Through this part a push link drives a reciprocating mower knife. Its datum is the point on the knife back's centre line opposite the link's pin.

Required:
- It lies flat on the knife back, a steel bar 18 mm wide, and uses six of its 5 mm rivets, at x −45, −15, 15, 45, 75 and 105.
- The link's 10 mm shoulder bolt sits 29 mm behind the centre line, at x 0. The link's ball is clamped against this part.
- Peak force along the knife is 1,700 N, push and pull, in 1,000 cycles a minute.
- Ahead of the knife back are the blades, so nothing may stand forward of it.
- It works in wet grass and soil.
- Twenty are needed each year.

The link pulls 29 mm off the rivets' line, so each stroke tries to twist the head as well as slide it. Six rivets over 150 mm resist that. The direct share is 1,700 / 6 = 283 N. The 49 N m twist adds 235 N at the outermost rivets. Together that is 368 N, or 19 MPa in a 5 mm rivet.

The plate is 6 mm thick, 180 mm long and 18 mm wide along the knife back, flush with its front edge. An ear reaches back to 43 mm, which leaves 9 mm of steel round the pin's hole. Pin pressure is 1,700 / (10 × 6) = 28 MPa. A straight taper on one side and a 30 mm radius on the other lead from the ear into the strip, since the load reverses at every stroke.

Wear steel of 450 HB keeps the hole from hammering oval. The head is laser-cut flat, with the rivet holes drilled and the pin's hole reamed for the fitted bolt.

The model, in OpenSCAD:

```openscad
// Knife head.

$fn = 96;

LINK_W = 28;
LINK_BACK = 29;
LINK_PIN_HOLE = 10;
SECTIONS = 29;
TOOTH = 60;
BACK = [18, 5];
RIVET_D = 5;
RIVET_PITCH = 30;
GUIDE_PITCH = 120;
GUIDES = 13;
KNIFE_HEAD_T = 6;
HEAD_RIVETS = [3:8];
SIDES = [-1, 1];
SECTION_X = [for (k = [0:SECTIONS - 1]) (k - (SECTIONS - 1) / 2) * TOOTH];
RIVET_X = [for (x = SECTION_X, s = SIDES) x + s * RIVET_PITCH / 2];
HEAD_X = (GUIDES - 1) / 2 * GUIDE_PITCH;  // from the knife's middle to the link's pin; RIVET_X counts from the knife's middle
eps = 0.01;

function xy(c) = [c[0], c[1]];
function unit(v) = v / norm(v);

// The arc of radius r that rounds corner b between its neighbours a and c.
function arc(a, b, c, r) =
    let (
        u = unit(a - b),
        v = unit(c - b),
        half = acos(u * v) / 2,
        centre = b + unit(u + v) * r / sin(half),
        start = b + u * r / tan(half) - centre,
        from = atan2(start[1], start[0]),
        sweep = sign(cross(b - a, c - b)) * (180 - 2 * half),
        steps = max(2, ceil($fn * abs(sweep) / 360))
    )
    [for (i = [0:steps])
        let (t = from + sweep * i / steps)
        centre + r * [cos(t), sin(t)]];

// A profile through corners [x, y, radius].
module outline(corners) {
    n = len(corners);
    polygon([
        for (i = [0:n - 1])
            each arc(xy(corners[(i + n - 1) % n]), xy(corners[i]),
                     xy(corners[(i + 1) % n]), corners[i][2])
    ]);
}

module drill(points, d, depth) {
    for (p = points)
        translate([p[0], p[1], -eps])
            cylinder(d = d, h = depth + 2 * eps);
}

edge = BACK[0] / 2;
ear = LINK_BACK + LINK_W / 2;

difference() {
    linear_extrude(KNIFE_HEAD_T)
        outline([
            [-TOOTH, -edge, 3],
            [2 * TOOTH, -edge, 3],
            [2 * TOOTH, edge, 3],
            [45, 20, 30],
            [16, ear, 14],
            [-16, ear, 14],
            [-TOOTH, edge, 3]
        ]);
    drill([for (i = HEAD_RIVETS) [RIVET_X[i] + HEAD_X, 0]], RIVET_D + 0.1, KNIFE_HEAD_T);
    drill([[0, LINK_BACK]], LINK_PIN_HOLE, KNIFE_HEAD_T);
}
```
